Inside a 240 V distribution box, a loose strand or slipped wire could touch the earthed steel shell. Design the insulation that prevents it.

Datum is the lower left corner of the box's front; x right, y back, z up. The shell's inner faces are at z 3.1, z 81.9 and y 82.8, joined by 1.2 mm inside radii; the box is 426 wide. Bare terminals and their busbars lie between x 11.5 and 415, and between y 42.5 and 55.5.

Screw collars 4.2 mm across stand on top and bottom at x 40, 213, 386 with y 11, and x 11, 415 with y 56. On the back, leave free: a connector flange 86 x 28 at (273, 26); 6.3 mm nuts at (238, 46) and (308, 46); an earth stud at (328, 26) whose lugs reach x 338; a 16 x 4 tie bridge at (205, 44); a 10 mm hole at (102.5, 13).

Ambient reaches 40 °C, and the material must not feed a flame. Quantity: 2,000 a year.

The job is electrical, with no load, so a film will do: 0.5 mm polycarbonate of V0 grade, cut on a steel-rule die and folded warm over a form. It is taped into the shell.

One piece covers top, back and bottom, and its folds follow the shell's 1.2 mm radii so that it lies flat. It starts at y 20, which clears the front collars by 6.9 mm and still reaches well in front of the terminals, and it runs to 5 mm from each end. A film that stopped 16 mm from each end would clear the end collars without a hole, but bare live metal would run 4.5 mm past it at the left and 5 mm at the right, and a loose strand there could touch the shell. This one reaches past that metal by 6.5 mm at the left and 6 mm at the right.

Each of the four end collars lies under a closed dome, pressed warm before the film is folded, with room inside 8 mm wide and 3 mm high. The domes clear the screws' tips, which stand 1.9 mm inside the shell, by 0.75 mm at the nearest; notches would leave bare steel right beside the outermost terminals. Pressing thins the film there to about 0.3 mm, still ample for 240 V.

One 116 x 44 mm window takes the connector, both nuts and the earth stud, since separate openings would leave thin strips between them. The bridge has a 24 x 16 window and the post hole an 11 mm square one. The narrowest web, below the post window, is 3.2 mm to the fold. Window corners have 3 mm radii, so that the film does not tear there.

The model, in CadQuery, draws the domes at the film's full thickness:

```python
"""Liner."""

import cadquery as cq

T = 1.2
WALL = 1.5  # the box's outer sheet, round the shell
R = 2 * T
W, H, D = 426, 85, 84
SHELL_PLAY = 0.4
SHELL_IN = WALL + SHELL_PLAY
TAB_X = (102.5, 410)
POST = (TAB_X[0], 13)  # the 10 mm hole in the back
ANCHOR_X = 205
ANCHOR_Z = 44
LINER_T, LINER_END, LINER_FRONT, LINER_R = 0.5, 5, 20, 3
LINER_WINDOWS = [((284, 31), (116, 44)), ((ANCHOR_X, ANCHOR_Z), (24, 16)), (POST, (11, 11))]  # places and sizes
END_COLLARS = [(x, 56) for x in (11, W - 11)]  # x and y, on top and bottom alike
DOME_W, DOME_H = 8, 3  # room inside the dome over each end collar

inset, back = SHELL_IN + T, D - T  # outer faces of the bent sheet
length, depth, height = W - 2 * LINER_END, back - LINER_FRONT, H - 2 * inset
dome_r = (DOME_W**2 / 4 + DOME_H**2) / (2 * DOME_H)
dome_z = inset + DOME_H - dome_r
domes = [(x, y, z) for x, y in END_COLLARS for z in (dome_z, H - dome_z)]  # centres of their spheres

inside = (
    cq.Workplane("XY", origin=(LINER_END, LINER_FRONT, inset + LINER_T))
    .box(length, depth - LINER_T, height - 2 * LINER_T, centered=False)
    .edges("|X and >Y")
    .fillet(R - T - LINER_T)
)
for centre in domes:  # their outsides stand into the box
    inside = inside.cut(cq.Workplane("XY", origin=centre).sphere(dome_r + LINER_T))
liner = (
    cq.Workplane("XY", origin=(LINER_END, LINER_FRONT, inset))
    .box(length, depth, height, centered=False)
    .edges("|X and >Y")
    .fillet(R - T)
    .cut(inside)
)
for centre in domes:  # room for the collars and the screws' tips
    liner = liner.cut(cq.Workplane("XY", origin=centre).sphere(dome_r))

for place, size in LINER_WINDOWS:
    window = (
        cq.Workplane("XZ", origin=(0, back, 0))
        .center(*place)
        .rect(*size)
        .extrude(LINER_T)
        .edges("|Y")
        .fillet(LINER_R)
    )
    liner = liner.cut(window)

result = liner
```
